Inside a small oil-filled cup, a magnet swings and moves a tail rod. One piece must join the two and turn on the cup's pins. Origin: the pivot, its axis upright.

- Pins: 0.6 mm in diameter, from above and below, tips 1.5 mm from the origin. The cup's thrust faces are 2.9 mm above and below.
- Magnet: 4 mm in diameter, 3 mm long, lying crosswise with its centre 3 mm ahead.
- Rod: 0.7 mm in diameter, entering straight from behind and ending on the magnet's rim; bonded, and in line within 1.5 degrees.
- Cup: 5.6 mm radius about the pivot in front, 6.9 mm bore; swing 20 degrees each way.
- Boot: soft silicone, closes the cup behind and grips the rod; its front face is 1.1 mm behind the pivot.
- Load: 1 N up or down on the rod, 9.7 mm behind the pivot.
- Glue must not reach the bearings.
- 20 a year.

An upright post carries the bearings, and a flat eye ahead of it carries the magnet. The post is 1.9 mm thick and 5.5 mm tall, which leaves 0.15 mm of play at each end.

The eye is 1.4 mm thick, with a 4.1 mm seat and 0.6 mm of wall. A closed ring would reach 5.65 mm ahead and strike the cup, so I cut it off at 4.6 mm. The opening is 2.6 mm wide, so the magnet is still held.

The piece is printed in resin on its side. Seat, bearings and rod socket are then drilled in one jig, because their squareness sets the tail's neutral. The bearing holes are blind, 1.7 mm deep, and 0.67 mm of resin parts them from the socket and its glue.

The socket is 0.75 mm across and 1.9 mm long. The load's 9.7 N mm presses on its ends with about 6 × 9.7/(0.7 × 1.9²) = 23 MPa, about half the resin's strength.

The part in build123d (millimetres):

```python
"""Magnet carrier. The origin is the pivot. The magnet sits ahead of it, in the middle of the coil round the cup, and counterweights the fin on the rod.
The rod's socket is drilled square to the magnet's seat and to the bearings, and holds the fin's neutral within 1.5 degrees."""

from build123d import *

LEAD_IN = 0.2
GLUE, PLAY = 0.1, 0.05  # oversize in diameter: of the magnet's seat; of the holes for pins and rod
MAGNET_D = 4
MAGNET_T = 3
MAGNET_ARM = 3
MAGNET_SEAT_D = MAGNET_D + GLUE
PIN_D = 0.6
PIN_HOLE_DEPTH = 1.7
POST_D = 1.9
POST_HEIGHT = 5.5
EYE_D, EYE_T, EYE_REACH, EYE_CHAMFER, SOCKET_BOSS = 5.3, 1.4, 4.6, 0.15, 2.2
ROD_D = 0.7


def across(x):
    """The plane square to the rod, at a distance x behind the pivot."""
    return Plane.YZ.offset(x)


with BuildPart() as eye:
    with BuildSketch(Plane.XZ):
        with Locations((-MAGNET_ARM, 0)):
            Circle(EYE_D / 2)
        Rectangle(MAGNET_ARM, EYE_D, align=(Align.MAX, Align.CENTER))
        Rectangle(EYE_REACH, POST_HEIGHT, align=(Align.MAX, Align.CENTER), mode=Mode.INTERSECT)
    extrude(amount=EYE_T / 2, both=True)
    chamfer(eye.faces().filter_by(Plane.XZ).edges(), EYE_CHAMFER)
with BuildPart() as carrier:
    Cylinder(POST_D / 2, POST_HEIGHT)
    chamfer(carrier.edges().filter_by(GeomType.CIRCLE), LEAD_IN)
    add(eye.part)
    Box(MAGNET_ARM / 2, POST_D, SOCKET_BOSS, align=(Align.MAX, Align.CENTER, Align.CENTER))
    with Locations(Location((-MAGNET_ARM, 0, 0), (90, 0, 0))):
        Cylinder(MAGNET_SEAT_D / 2, MAGNET_T, mode=Mode.SUBTRACT)
    with Locations((0, 0, POST_HEIGHT / 2), Location((0, 0, -POST_HEIGHT / 2), (180, 0, 0))):
        Hole((PIN_D + PLAY) / 2, PIN_HOLE_DEPTH)  # the two plain bearings; they are blind, so the rod's glue cannot reach them
    with Locations(across(POST_D / 2)):
        Hole((ROD_D + PLAY) / 2, MAGNET_ARM)  # the rod's socket

result = carrier.part
```
